- Magnetic core of a three-phase, four-pole motor winding.
- Inside it turns a rotor 66.4 mm across and 60 mm long; the air gap is 0.3 mm a side.
- Outside, an aluminium frame bored 110 mm must grip it up to 110 °C.
- Winding: twelve coils of 166 turns in 0.45 mm wire, one coil side to a slot; 664 turns a phase at 230 V, 50 Hz. Coils are drawn in through the slot mouths.
- Copper should fill less than half of each slot.
- 20,000 a year.

Twelve coils with one side to a slot make 24 slots. The core is a stack of 120 stamped sheets, 0.5 mm thick, interlocked in the die; thin sheets keep eddy currents down.

A slot opens from 4.6 mm near the bore to a round end, so the teeth stay parallel at 4.5 mm. It holds 26 mm² of copper in about 68 mm², or 39%. The mouth is 2.2 mm, wide enough for the wires to drop in a few at a time.

Flux per pole is 230 / (4.44 x 50 x 664 x 0.97) = 1.6 mWb. Half of it passes through the 8.4 mm of iron behind the slots: 0.8 mWb / (8.4 x 60 mm²) = 1.6 T, and the teeth see about the same.

The bore is 67 mm. The outside is ground to 110.16 mm. A frame at 110 °C outgrows it by about 0.10 mm, so it stays tight.

CAD program (CadQuery, mm):

```python
"""Stator core."""

import math

import cadquery as cq

STATOR_R = 55
CORE_L = 60
STATOR_BORE_R = 33.5
SLOTS = 24
SLOT_R, SLOT_W, SLOT_SIDE, SLOT_FLARE = 34.6, 4.6, 8.3, 180 / SLOTS
SHRINK_FIT = 0.16


def pear(r, width, side, flare):
    """A slot between parallel teeth, from radius r outward to a round end."""
    end_x = r + side * math.cos(math.radians(flare))
    end_y = width / 2 + side * math.sin(math.radians(flare))
    return (
        cq.Workplane("XY")
        .moveTo(r, -width / 2)
        .lineTo(end_x, -end_y)
        .tangentArcPoint((end_x, end_y), relative=False)
        .lineTo(r, width / 2)
        .close()
    )


slot = (
    pear(SLOT_R, SLOT_W, SLOT_SIDE, SLOT_FLARE)
    .extrude(CORE_L)
    .union(cq.Workplane("XY").center(STATOR_BORE_R, 0).rect(4, 2.2).extrude(CORE_L))
)
slots = (
    cq.Workplane("XY")
    .polarArray(0, 0, 360, SLOTS)
    .eachpoint(lambda loc: slot.val().moved(loc))
)

core = (
    cq.Workplane("XY")
    .circle(STATOR_R + SHRINK_FIT / 2)
    .circle(STATOR_BORE_R)
    .extrude(CORE_L)
    .cut(slots)
)

result = core
```
